Two equal plates, 64 mm apart inside, form the hand of a rope-driven arm. We need the plate, two a year. Millimetres from the wrist axis, x towards the fingers.

Wrist, inner face: a pulley with a 26 hub, M4 at (0, ±18.5), a 5 mm pin at (11.9, 14.2). A fixed 5 mm stop pin at radius 22 sweeps 55° each side of −x. Two 4 mm rods end at (27.3, ±15.8). Posts, 8 across with M4 threads, stand at (42, 0) and (78, 0). A spring's 4 mm pin sits at (42, 10).

Fingers: four shafts turn in flanged bushes, 10 outside and 5.5 long with their 1 mm flange, at (140, ±18) and (124, ±40). Each bush may press with 1 kN in any direction.

The hand must pass a 130 mm opening, and the outer joint parts beside the wrist leave 8 mm for the plate's thickness.

The wrist and the finger shafts must stay in line, so all the bores are cut in one set-up from 6061 plate, 6 mm thick. That holds the bushes over the whole 4.5 mm of their shanks and leaves 2 mm of the 8 mm free.

The plate is 56 mm deep at the wrist and widens to 98 mm at the fingers, well inside the opening. The flare follows the outer bushes: about 4 mm of metal stays round each. A bush pressing outward with 1 kN shears two such walls, 2 × 3.8 × 6 = 46 mm², at 22 MPa.

An arc slot, 5.5 mm wide and open for 56° each side, is the wrist's hard stop. The hub's bore centres the pulley, and the pressed pin takes its torque. The posts' screws are countersunk from outside. The two rods sit in blind holes 4 mm deep, so the plates trap them.

The model, in build123d:

```python
"""Hand plate."""

import math
from build123d import *

CLEAR = {3: 3.4, 4: 4.5, 5: 5.5, 6: 6.6, 8: 9, 16: 17.5}
SINK = 2.24  # countersink over screw diameter, ISO 10642
PIN_PRESS = 0.02
LINK_L = 133
PLATE_T = 6
END_R = {1: 40, 2: 40, 3: 38, 4: 36, 5: 33, 6: 30, 7: 28}  # the plates' ends at each joint
SIZE = {1: "Shoulder", 2: "Large", 3: "Medium", 4: "Medium", 5: "Small", 6: "Small", 7: "Small"}
SWING = {k: 60 if k == 1 else 55 for k in SIZE}
ROPE_R = {"Shoulder": 36, "Large": 35, "Medium": 30, "Small": 26}
PIN_R = {"Shoulder": 32, "Large": 31, "Medium": 27, "Small": 22}  # circle of the stop pin
PIN_D = {"Shoulder": 6, "Large": 6, "Medium": 6, "Small": 5}
PIN_PLAY = 0.5
POST_INSET = 6
SHAFT_D = {"Shoulder": 25, "Large": 25, "Medium": 20, "Small": 17}  # the rated load bends none by more than 8 minutes of arc in its bearings
PILOT_D = {25: 36, 20: 30, 17: 26}
PULLEY_SCREW_R = {25: 26, 20: 22, 17: 18.5}
PULLEY_DOWEL = 5
PULLEY_DOWEL_ANGLE = 50
PULLEY_RIM = 3
KEEPER_D, KEEPER_GAP, KEEPER_ANGLE, KEEPER_SEAT, KEEPER_PLAY = 4, 0.5, 30, 4, 0.1  # rods over the pulleys' rims keep a slack rope in its groove
HAND_OUTLINE = ((102, 28), (120, 49), (153, 49), (166, 32))
HAND_POSTS = (42, 78)
CRANK_AT = (140, 18)
ROCKER_OFFSET = (-16, 22)
BUSH_D = 10
SPRING_AT = (42, 10)
ANCHOR_D = 4


def post_offset(k):
    return (ROPE_R[SIZE[k]] + ROPE_R[SIZE[k + 1]]) / 2 - POST_INSET


def post_places(k):
    return [(x, 0) for x in HAND_POSTS] if k == 7 else [(LINK_L / 2, s * post_offset(k)) for s in (1, -1)]


CRANK_SHAFTS = [(CRANK_AT[0] + dx, s * (CRANK_AT[1] + dy)) for dx, dy in ((0, 0), ROCKER_OFFSET) for s in (1, -1)]


def polar(r, angle, centre=(0, 0)):
    return (centre[0] + r * math.cos(math.radians(angle)), centre[1] + r * math.sin(math.radians(angle)))


def arc_slot(centre, r, half_angle, width):
    """A slot about the centre's -x side."""
    with BuildSketch() as sketch:
        SlotArc(Edge.make_three_point_arc(*[polar(r, 180 + a, centre) for a in (-half_angle, 0, half_angle)]), width)
    return sketch.sketch


def holes(points, z, d, depth=None, sink=0, way=-1):
    """Holes from the face at z, downward or (way = 1) upward; sink is the diameter of a 90 degree countersink."""
    with Locations(*[Location((x, y, z), (0 if way < 0 else 180, 0, 0)) for x, y in points]):
        if sink:
            CounterSinkHole(d / 2, sink / 2, depth, 90)
        else:
            Hole(d / 2, depth)


def blind(places, d, depth):
    """Blind plain holes, each a point and the way that it goes in."""
    with Locations(*[Plane(at, z_dir=way).location for at, way in places]):
        Cylinder(d / 2, depth, align=UP, mode=Mode.SUBTRACT)


def on_face(points, z, way=-1):
    return [((x, y, z), (0, 0, way)) for x, y in points]


UP = (Align.CENTER, Align.CENTER, Align.MIN)


def keeper_radius(rope_r):
    return rope_r + PULLEY_RIM + KEEPER_GAP + KEEPER_D / 2


def pulley_screws(size):
    return [(0, s * PULLEY_SCREW_R[SHAFT_D[size]]) for s in (1, -1)]


def pulley_dowel(size, way=1):
    """In the link plate, or (way = -1) in the pulley, which lies face to face with it."""
    return polar(PULLEY_SCREW_R[SHAFT_D[size]], way * PULLEY_DOWEL_ANGLE)


def stop_slot(k):
    """Circle, half angle and width."""
    return PIN_R[SIZE[k]], SWING[k] + 1, PIN_D[SIZE[k]] + PIN_PLAY


def keeper_places(k):
    return [polar(keeper_radius(ROPE_R[SIZE[k]]), s * KEEPER_ANGLE) for s in (1, -1)]


def cut_root(k):
    """The inner half of joint k in a link plate: the stop slot, and the holes for the driving pulley's hub, screws and dowel, the keepers and the posts"""
    size = SIZE[k]
    holes([(0, 0)], PLATE_T, PILOT_D[SHAFT_D[size]], sink=PILOT_D[SHAFT_D[size]] + 0.6)
    extrude(arc_slot((0, 0), *stop_slot(k)), PLATE_T, dir=(0, 0, 1), mode=Mode.SUBTRACT)
    holes(pulley_screws(size), PLATE_T, 4)
    holes([pulley_dowel(size)], PLATE_T, PULLEY_DOWEL - PIN_PRESS)
    blind(on_face(keeper_places(k), 0, 1), KEEPER_D + KEEPER_PLAY, KEEPER_SEAT)
    holes(post_places(k), PLATE_T, CLEAR[4], sink=4 * SINK)


def hand_outline():
    r = END_R[7]
    with BuildSketch() as sketch:
        with BuildLine():
            Polyline((0, -r), *[(x, -y) for x, y in HAND_OUTLINE], *HAND_OUTLINE[::-1], (0, r))
            ThreePointArc((0, r), (-r, 0), (0, -r))
        make_face()
        fillet(sketch.vertices().filter_by(lambda v: v.X > r), 10)
    return sketch.sketch


with BuildPart() as part:
    extrude(hand_outline(), PLATE_T, dir=(0, 0, 1))
    cut_root(7)
    holes(CRANK_SHAFTS, PLATE_T, BUSH_D)
    holes([SPRING_AT], PLATE_T, ANCHOR_D - PIN_PRESS)

result = part.part
```
